This part closes the back of a servo motor over its encoder and carries the encoder's socket, which faces up. Hosed water and oil mist must stay out.

Datum: shaft axis and the motor's flat rear face, at least 127 mm across.

- The rear face has four M4 threads, 9 mm deep, on an 82 mm circle at 45°. A flat gasket, 0.8 mm when squeezed, lies on it.
- The encoder is 48 mm across; its centre screw ends 29.5 mm behind the face. Three M3 screws on a 60 mm circle hold it to the face; their heads reach 65.6 mm across and 2.9 mm back. Fifteen thin leads come off its back and need about 15 mm to turn.
- The socket has a 38 mm square flange with M3 screws on a 31 mm square. Its body is 22 mm across and its tails reach 5 mm below the seat.

Stay within 80 mm of the rear face. The only load is a cable plug's pull, about 50 N. We build 10,000 motors a year.

A closed cup with a boss on one side suits die-casting at 10,000 a year. It is A380 with 3 mm walls, drafted so that it leaves the mould along the shaft. The foot and the socket's seat are milled, because they seal, and the opening under the socket is bored.

The cover is 52.2 mm high. That leaves 20.5 mm between the encoder's screw and the roof for the leads to turn. The cup is 69 mm across inside at the foot, which clears the heads of the encoder's outer screws by 1.7 mm. The socket's seat is 55 mm above the axis, so its tails end 26 mm from the encoder's rim.

The boss is 41 mm wide under the 38 mm flange. Its inside corners are left solid for the M3 threads, which end blind and cannot leak.

Four posts run up to 47 mm, so the screws are reached from behind. M4 × 55 screws then engage 7.2 mm. The foot is 93 mm across, which gives the gasket a rim outside the screws. The other three sides carry fins and a hollow band.

The part in CadQuery (millimetres):

```python
"""Encoder cover.

The origin is on the shaft axis at the cover's milled foot, 0.8 behind the motor's rear face; z runs rearward and y up, toward the socket.
SHIELD_END (the rear face), MOTOR_END and ENCODER_SOCKET_Z are counted from the motor's front mounting face.
"""

import cadquery as cq

FRAME = 130
STOCK = 0.6
SHIELD_END = 160
MOTOR_END = 213
ENCODER_SOCKET_Z = 185
ENCODER_SEAT = 55
SOCKET_PITCH = 31
SOCKET_BORE = 23
GASKET = 0.8
COVER_FOOT_D, COVER_D, COVER_WALL, COVER_FIN_H, COVER_PCD, COVER_BOSS_W = 93, 75, 3, 47, 82, 41
COVER_SIDES, COVER_BAND, COVER_FINS, COVER_FIN_FIRST, COVER_FIN_PITCH, COVER_FIN_W = (0, 180, 270), 16, 3, 11.5, 4.8, 2.8
COVER_H = MOTOR_END - SHIELD_END - GASKET
PITCH = {3: 0.5}


def level(z, x=0, y=0):
    """A workplane across the shaft axis at the height z."""
    return cq.Workplane("XY", origin=(x, y, z))


def rounded(w, h, radius):
    return cq.Sketch().rect(w, h).vertices().fillet(radius)


def on_sides(body):
    """Repeats a body of the +x side on all of COVER_SIDES."""
    first, *others = [body.rotate((0, 0, 0), (0, 0, 1), a) for a in COVER_SIDES]
    for other in others:
        first = first.union(other)
    return first


def cover_core():
    room_h = COVER_FIN_H - COVER_WALL + STOCK
    draft = 1.45
    inset = COVER_WALL + 0.2
    room_top = ENCODER_SEAT - inset

    # metal for the socket's screws
    screw_metal = (
        level(-STOCK)
        .pushPoints([(s * COVER_BOSS_W / 2, ENCODER_SEAT) for s in (-1, 1)])
        .placeSketch(rounded(15.6, 22.4, 2))
        .extrude(room_h, taper=-draft)
    )
    socket_room = (
        level(-STOCK, y=room_top / 2)
        .rect(COVER_BOSS_W - 2 * inset, room_top)
        .extrude(room_h, taper=draft)
        .cut(screw_metal)
    )
    # hollows the bands
    hollow = (
        level(-STOCK, x=COVER_D / 2 - 2)
        .placeSketch(rounded(10, COVER_BAND - 2 * COVER_WALL, 1.6))
        .extrude(room_h, taper=draft)
    )
    end = (
        level(COVER_FIN_H - COVER_WALL)
        .circle((COVER_D - 2 * COVER_WALL - 3) / 2)
        .extrude(COVER_H - COVER_FIN_H, taper=6)
        .faces(">Z")
        .edges()
        .fillet(1.5)
    )
    return (
        level(-STOCK)
        .circle(COVER_D / 2 - COVER_WALL)
        .extrude(room_h, taper=draft)
        .union(socket_room)
        .union(on_sides(hollow))
        .union(end)
    )


def cover_casting():
    ribs = [(0, s * (COVER_FIN_FIRST + COVER_FIN_PITCH * k)) for s in (-1, 1) for k in range(COVER_FINS)]
    fins = (
        level(COVER_WALL, x=COVER_D / 2)
        .rect(22, COVER_BAND)
        .pushPoints(ribs)
        .rect(22, COVER_FIN_W)
        .extrude(COVER_FIN_H - COVER_WALL, taper=0.9)
    )
    envelope = level(0).circle((COVER_FOOT_D - 1) / 2).extrude(COVER_H, taper=4.5)
    foot = level(-STOCK).circle(COVER_FOOT_D / 2).extrude(COVER_WALL + STOCK, taper=3)
    shell = (
        cq.Workplane("XZ")
        .polyline([
            (0, 0),
            (COVER_D / 2, 0),
            ((COVER_D - 2.5) / 2, COVER_H - 2),
            ((COVER_D - 6.5) / 2, COVER_H),
            (0, COVER_H),
        ])
        .close()
        .revolve(360, (0, 0, 0), (0, 1, 0))
    )
    bolt_bosses = (
        level(0)
        .polarArray(COVER_PCD / 2, 45, 360, 4, rotate=False)
        .circle(5)
        .extrude(COVER_FIN_H, taper=1)
    )
    spokes = (
        level(0)
        .polarArray((30 + COVER_PCD / 2) / 2, 45, 360, 4)
        .rect(COVER_PCD / 2 - 30, 8)
        .extrude(COVER_FIN_H, taper=1)
    )
    socket_boss = (
        level(-STOCK, y=(ENCODER_SEAT + 1) / 2)
        .placeSketch(rounded(COVER_BOSS_W, ENCODER_SEAT + 1, 1.5))
        .extrude(COVER_FIN_H + STOCK, taper=0.8)
    )
    return (
        on_sides(fins)
        .intersect(envelope)
        .union(foot)
        .union(shell)
        .union(bolt_bosses)
        .union(spokes)
        .union(socket_boss)
        .cut(cover_core())
    )


# milled faces
below_foot = level(-1).box(2 * FRAME, 2 * FRAME, 1, centered=(True, True, False))
above_seat = level(-1, y=ENCODER_SEAT).box(2 * FRAME, FRAME - ENCODER_SEAT, FRAME + 1, centered=(True, False, False))

# drilled holes, with their threads at the major diameter
bolt_holes = (
    level(0)
    .polarArray(COVER_PCD / 2, 45, 360, 4, rotate=False)
    .circle(4.5 / 2)
    .extrude(COVER_FIN_H + 2)
)
seat = cq.Workplane("XZ", origin=(0, ENCODER_SEAT, ENCODER_SOCKET_Z - SHIELD_END - GASKET))
socket_bore = seat.circle(SOCKET_BORE / 2).extrude(6)
tap_drills = seat.rarray(SOCKET_PITCH, SOCKET_PITCH, 2, 2).circle((3 - PITCH[3]) / 2).extrude(7.5 + 4 * PITCH[3])
threads = seat.rarray(SOCKET_PITCH, SOCKET_PITCH, 2, 2).circle(3 / 2).extrude(7.5)

cover = (
    cover_casting()
    .cut(below_foot)
    .cut(above_seat)
    .cut(socket_bore)
    .cut(bolt_holes)
    .cut(tap_drills)
    .cut(threads)
)

result = cover
```
